Each rear corner of a rolling ladder's platform rests on a leg that stands on the axle's sleeve, a steel tube 22.2 mm in diameter. Its upper end goes between two plates 25.4 mm apart and is held by an M8 bolt 1,321 mm from the axle's centre, with the platform frame about 50 mm above that bolt. The leg carries up to 1,600 N in normal use and must not buckle at 5,700 N; a small lug and, on one side, a diagonal brace are welded to its faces, and the yearly need is 2,000.

The gap between the plates sets the width, so 25.4 mm square tube fits without spacers and gives the lug and the brace flat faces. With a 2.1 mm wall, and pinned at both ends over 1,321 mm, it buckles at about 20 kN, well above the 5.7 kN asked. The steel is S355.

The lower end is sawn 5 mm from the axle's centre and notched to 22.2 mm, so that it sits astride the sleeve and the weld follows a close joint. The upper end runs 20 mm past the bolt, which leaves metal round the 9 mm hole and stays clear of the frame.

Notch and bolt hole are cut in one jig. That fixes the distance between them, so both legs of a ladder come out alike and the platform stands level.

CAD program (CadQuery, mm):

```python
"""Rear leg. Origin on the axle."""

from math import cos, radians
import cadquery as cq

TUBE, WALL, TUBE_R = 25.4, 2.1, 3.2  # 1 in square and round tube
M8_HOLE = 9
STEPS, RISE = 6, 254
DECK_Y = STEPS * RISE  # nose of the platform
POST_Y = DECK_Y  # foot of the rear post
LEG_BOLT_Y = POST_Y - 77
WHEEL_D = 254
AXLE_TUBE_D = 22.225
LEAN = 2
LEG_SPAN = (LEG_BOLT_Y - WHEEL_D / 2) / cos(radians(LEAN))
LEG_L, COPE_START = LEG_SPAN + 20, 5  # both from the axle's centre


def rounded_bar(size, radius):
    return (
        cq.Workplane("YZ", origin=(COPE_START, 0, 0))
        .rect(size, size)
        .extrude(LEG_L - COPE_START)
        .edges("|X")
        .fillet(radius)
    )


leg = rounded_bar(TUBE, TUBE_R).cut(rounded_bar(TUBE - 2 * WALL, TUBE_R - WALL))

axle_cope = cq.Workplane("XY").circle(AXLE_TUBE_D / 2).extrude(TUBE, both=True)
bolt_hole = cq.Workplane("XY").center(LEG_SPAN, 0).circle(M8_HOLE / 2).extrude(TUBE, both=True)

result = leg.cut(axle_cope).cut(bolt_hole)
```
